In a turbomolecular pump, oil rises inside the shaft to the upper bearing. This spinning part lets it out there, keeps it from the rotor, and spaces the rotor from the bearing. Datum: top of the bearing's inner ring.
- Shaft: 10.01 mm in diameter, with an oil gallery round it at z = 0.5 to 2.5 mm.
- Bearing inner ring: 15 mm outside diameter.
- Rotor: underside at z = 12.4 mm, adjusted for each pump to the measured blade stack.
- Fixed baffle: a chamber 28 mm across from z = 2 to 7 mm, then a 16.6 mm bore up to z = 11.4 mm. Oil creeping upward must end in the chamber.
- The shaft can move 0.2 mm sideways.
- Clamped between rotor and bearing with up to 7.5 kN.
- Speed 51,000 rpm, in vacuum and oil mist.
- 600 a year.

The sleeve is a spacer under 7.5 kN that also handles oil. Its smallest section is the chamfered lower face, 10.8 to 13.2 mm in diameter: 7500 / 45 = 167 MPa. That is about the yield of soft stainless, so it is 42CrMo4. It is turned and its ends are ground. Grinding the length, nominally 12.4 mm, sets the rotor midway between its stators.

The lower end is 14 mm across and stays within the bearing's inner ring. Two 1 mm holes at 1.5 mm height meet the shaft's gallery and spray oil out just above the bearing.

Oil that creeps up the outside meets a disc 25 mm across and 1.5 mm thick. Its edge runs at π × 0.025 × 850 = 67 m/s and flings the oil into the baffle's chamber. The disc passes 0.5 mm under the chamber's roof.

Above it a 16 mm neck leaves a 0.3 mm gap in the baffle's bore, narrow for oil but more than the shaft's 0.2 mm of movement.

CAD program (build123d, mm):

```python
"""Oil sleeve. Its length is ground to suit the gauged stack, and so sets the rotor midway between the stators."""

from build123d import *

EDGE = 0.4
CLOSE = 0.02
FOOT_H = 3
STAND_H = 57
BASE_H = 12
NOSE_H = 21
NOSE_LIP = 2
BODY_H = 75
SPIGOT_H = 9
ROW_H = 4
ROW_PITCH = 10
ROW_GAP = 1
BELL_H = 44
SHEET = 0.6
SPACER_H = ROW_PITCH - SHEET
BEARING_W = 8
JOURNAL_D = 10.01
CARRIER_LIP = 2
SPRING_L = 18
SHAFT_D = 22
SPAN = 123
JET_D = 1
JET_Z = 1.5
COLLAR_BORE = JOURNAL_D + CLOSE
COLLAR_D = 14
THROWER_D, THROWER_Z, THROWER_T, THROWER_NECK = 25, 5, 1.5, 16
Z_BASE = FOOT_H + STAND_H
Z_BODY = Z_BASE + BASE_H
Z_DECK = Z_BODY + BODY_H
Z_STACK = Z_DECK + SPIGOT_H
Z_ROTOR = Z_STACK + SPACER_H - ROW_GAP - ROW_H
Z_SPRING = Z_BASE - NOSE_H + NOSE_LIP
Z_SHAFT = Z_SPRING + SPRING_L + CARRIER_LIP  # under the lower bearing
Z_SLEEVE = Z_SHAFT + SPAN + BEARING_W
OIL_SLEEVE_H = Z_ROTOR + BELL_H - Z_SLEEVE
CUT = Mode.SUBTRACT


def port(angle, r, z):
    """A place on the pump's side: z points outward, y up."""
    return Rot(0, 0, angle) * Pos(0, -r, z) * Rot(90, 0, 0)


def wall(inner, outer, low, high, mode=Mode.ADD):
    """A rectangle of a half section, between two diameters and two heights."""
    with Locations(((inner + outer) / 4, (low + high) / 2)):
        Rectangle((outer - inner) / 2, high - low, mode=mode)


def break_corners(half, size=EDGE):
    """Chamfers the outside corners of a half section, but not those of its lead-ins."""
    face = half.face()
    quadrants = lambda v: sum(face.is_inside((v.X + x, v.Y + y)) for x in (-0.02, 0.02) for y in (-0.02, 0.02))
    sloped = [v for e in half.edges() if 0.1 < abs((e % 0).X) < 0.6 for v in e.vertices()]
    chamfer([v for v in half.vertices() if v.X > size and quadrants(v) == 1 and v not in sloped], size)


with BuildPart() as sleeve:
    with BuildSketch(Plane.XZ) as half:
        wall(COLLAR_BORE, COLLAR_D, 0, THROWER_Z)
        wall(COLLAR_BORE, THROWER_D, THROWER_Z, THROWER_Z + THROWER_T)  # flings off the oil that climbs toward the rotor
        wall(COLLAR_BORE, THROWER_NECK, THROWER_Z, OIL_SLEEVE_H)
        break_corners(half)
    revolve(axis=Axis.Z)
    with Locations(port(0, 0, JET_Z)):
        Cylinder(JET_D / 2, SHAFT_D, mode=CUT)

result = sleeve.part
```
